- Seals the joint between a laser module's base and the plate that holds its outlet window.
- Datum: the centre of the outlet, an opening of 95 × 62 mm with 5 mm corners in both plates. The beam sweeps through it, so nothing may stand into it.
- The holding plate is 135 × 82 mm with 16 mm corners.
- Four M5 screws pass through at x = ±59.5, y = ±18.
- The plates are drawn together to a gap of 2 mm.
- The window is glass, glued to the holding plate, and must not be strained.
- Below are dust, splashes and plants; above are clean mirrors.
- Four modules a robot, 80 a year.

A glued glass window can't stand a hard joint that bends its holder, so the seal has to be soft. I take 3 mm closed-cell foam. Drawn down to the 2 mm gap it is squeezed by a third, enough to keep out dust and splashes at low screw force.

The outline follows the holding plate, so nothing sticks out to catch dirt. The opening equals the outlet and stays out of the beam. That leaves 20 mm of foam at the ends, where the screws pass through 5.5 mm holes with more than 5 mm of foam all round, and 10 mm along the sides.

It is cut flat by laser, which needs no die for so few.

The part in build123d (millimetres):

```python
"""Window gasket, drawn unsqueezed. The outlet's centre, the brief's datum, lies at x = 38.5, y = 90."""

import math
from build123d import *

def grid(us, vs):
    return [(u, v) for u in us for v in vs]


def corners(u0, u1, v0, v1):
    return [(u0, v0), (u1, v0), (u1, v1), (u0, v1)]


CLEAR = {3: 3.4, 4: 4.5, 5: 5.5, 6: 6.6, 8: 9, 10: 11, 12: 13.5, 16: 17.5}  # ISO 273, medium
BASE = (Align.CENTER, Align.CENTER, Align.MIN)
GASKET_T = 3
OUTLET = (-9, 86, 59, 121)
WINDOW_HOLDER = (-29, 106, 49, 131)
WINDOW_HOLDER_SCREWS = grid([-21, 98], [72, 108])


def outline(points, radius=0, plane=Plane.XY):
    """The sketch of a polygon; a corner's third number is a radius of its own."""
    if sum(p[0] * q[1] - q[0] * p[1] for p, q in zip(points, [*points[1:], points[0]])) < 0:
        points = points[::-1]
    radii = [p[2] if len(p) > 2 else radius for p in points]
    with BuildSketch(plane) as sketch:
        Polygon(*[p[:2] for p in points], align=None)
        for r in sorted(set(radii) - {0}):
            fillet([v for v in sketch.vertices() if any(q == r and math.dist(p[:2], (v.X, v.Y)) < 1e-5 for p, q in zip(points, radii))], r)
    return sketch.sketch


def slab(points, thick, radius=0, plane=Plane.XY, mode=Mode.ADD):
    extrude(outline(points, radius, plane), amount=thick, dir=plane.z_dir, mode=mode)


def block(x0, x1, y0, y1, z0, z1, radius=0, mode=Mode.ADD):
    slab(corners(x0, x1, y0, y1), z1 - z0, radius, Plane.XY.offset(z0), mode)


def bosses(diameter, spots, start, end, plane=Plane.XY, mode=Mode.ADD):
    with Locations(*[Location(plane) * Pos(u, v, min(start, end)) for u, v in spots]):
        Cylinder(diameter / 2, abs(end - start), align=BASE, mode=mode)


def holes(diameter, spots, start=-1, end=30, plane=Plane.XY):
    bosses(diameter, spots, start, end, plane, Mode.SUBTRACT)


thick = GASKET_T

with BuildPart() as frame:
    block(*WINDOW_HOLDER, 0, thick, 16)
    block(*OUTLET, 0, thick, 5, Mode.SUBTRACT)
    holes(CLEAR[5], WINDOW_HOLDER_SCREWS)

result = frame.part
```
